Lower carriage plate of a screwdriving head. It holds the screw guide in line with the bit and moves 50 mm at each cycle.

Datum is the bit's axis; "behind" is toward the slide.

- Slide: a vertical part stands on the plate 83 mm behind, with M5 threads 8 mm and 5 mm dowels 20 mm each side.
- Screw guide: one half above and one below, centred by a 10 mm spigot on the axis. M4 screws, 11 mm each side, join them.
- Hold-down unit: 18 mm round, 68 mm in front; it pushes back with 16 N.
- Lifting rod: 10 mm, with an M6 thread in its end, 62 mm behind and 16 mm aside. It knocks with 300 N.
- Depth stop: an M6 rod, mirrored to the other side; it takes 120 N.
- Keep it light. Quantity: 60 a year.

Everything hangs from one end, so the plate is a cantilever that must be stiff yet light. It is milled from 10 mm aluminium. The hold-down's 16 N acts 151 mm from the slide. Even if the plate were only 30 mm wide all along, its tip would give 0.11 mm; at 6 mm thickness that would be 0.5 mm.

The outline follows the load: 54 mm wide at the slide, tapering to 30 mm in front. The rod's knock acts only 21 mm from the row of screws and dowels at the slide and gives, less their four holes, 300 x 21 / 550 = 11 MPa.

The spigot's seat and the dowel holes come from one zero, because they put the screw under the bit. The rod stands in a recess 3 mm deep, which keeps it upright while an M6 screw from below pulls it tight.

The model, in CadQuery:

```python
"""Nose plate."""

import cadquery as cq

BACK_X = 115
RAIL_SEAT = 1
BLOCK_H = 28
RISER_T = 10
RISER_SCREW = 8
RISER_DOWEL = 20
RISER_X = BACK_X + RAIL_SEAT - BLOCK_H - RISER_T
CARRIAGE_W, CARRIAGE_END = 54, RISER_X + RISER_T + 3
ROD_AT = (62, 16)
ROD_D = 10
ROD_SEAT = 3
DEPTH_STOP_AT = (62, -16)
NOSE_T = 10
NOSE_SCREW = 11
NOSE_SPIGOT = 10
HOLD_X = -68
SLEEVE_D = 18
CLEAR = {3: 3.4, 4: 4.5, 5: 5.5, 6: 6.6, 8: 9}
LEAD_IN = 0.4
BOTH = (-1, 1)

RISER_SCREWS, RISER_DOWELS = ([(RISER_X + RISER_T / 2, k * y) for k in BOTH] for y in (RISER_SCREW, RISER_DOWEL))

a, end, tip = CARRIAGE_W / 2, CARRIAGE_END, HOLD_X - 15
plate = (
    cq.Workplane("XY")
    .polyline([(tip, -15), (-30, -15), (40, -a), (end, -a), (end, a), (40, a), (-30, 15), (tip, 15)])
    .close()
    .extrude(NOSE_T)
)
plate = plate.edges("|Z").edges(cq.selectors.BoxSelector((-31, -a - 1, -1), (41, a + 1, NOSE_T + 1))).fillet(20)
plate = plate.edges("|Z").edges("<X").fillet(8)

# Reamed or bored through, with a lead-in at the lower mouth
plate = (
    plate.faces("<Z").workplane(origin=(0, 0, 0))
    .cskHole(NOSE_SPIGOT, NOSE_SPIGOT + 2 * LEAD_IN, 90)
    .faces("<Z").workplane(origin=(HOLD_X, 0, 0))
    .cskHole(SLEEVE_D, SLEEVE_D + 2 * LEAD_IN, 90)
)

plate = (
    plate.faces(">Z").workplane(origin=(0, 0, NOSE_T))
    .pushPoints([(0, k * NOSE_SCREW) for k in BOTH])
    .hole(CLEAR[4])
    .faces(">Z").workplane(origin=(0, 0, NOSE_T))
    .pushPoints([ROD_AT])
    .cboreHole(CLEAR[6], ROD_D + 0.1, ROD_SEAT)
    .faces(">Z").workplane(origin=(0, 0, NOSE_T))
    .pushPoints([DEPTH_STOP_AT])
    .hole(6)
    .faces(">Z").workplane(origin=(0, 0, NOSE_T))
    .pushPoints(RISER_SCREWS)
    .hole(CLEAR[5])
    .faces(">Z").workplane(origin=(0, 0, NOSE_T))
    .pushPoints(RISER_DOWELS)
    .cskHole(5, 5 + 2 * LEAD_IN, 90)
)

result = plate
```
